On the screw shaft of an electric cylinder, a lock nut (M40x1.5, 58 mm outside, 18 mm long) clamps a stack of bearings by their inner rings, and this part goes between nut and stack. Measured from the stack's end face toward the nut, the shaft is a plain 40 mm journal for 2 mm, then a 37.6 mm relief to 6 mm, then thread to 24 mm. The inner ring is 40 mm in bore and 56 mm outside, with 1.2 mm chamfers; the outer ring, which stands still, begins at 79 mm. The joint carries 46 kN when the cylinder is pulled. Quantity: 600 a year.

Run straight at the bearings, the lock nut would jam on the 40 mm journal that stands 2 mm out of the stack. A 5 mm ring bridges that journal and most of the relief, so the nut tightens while nearly all of its length is on thread.

The bore is 40.1 mm: it passes over the thread and still centres on the journal. The outside is 54 mm, which keeps it within the inner ring and 12.5 mm clear of the outer ring all round.

It is turned from C45. Where it meets the inner ring between the chamfers, 53 mm over 42.4 mm, it sees 46,000 / 794 mm² = 58 MPa, so it needs no hardening.

The model, in CadQuery:

```python
"""Spacer."""

import cadquery as cq

EDGE = 0.5
BEARING_D = 40
SPACER_W = 5
COLLAR_D = 54


def sleeve(outer, inner, length, edge=EDGE):
    return (
        cq.Workplane("XY")
        .circle(outer / 2)
        .circle(inner / 2)
        .extrude(length)
        .faces("|Z")
        .edges()
        .chamfer(edge)
    )


spacer = sleeve(COLLAR_D, BEARING_D + 0.1, SPACER_W)

result = spacer
```
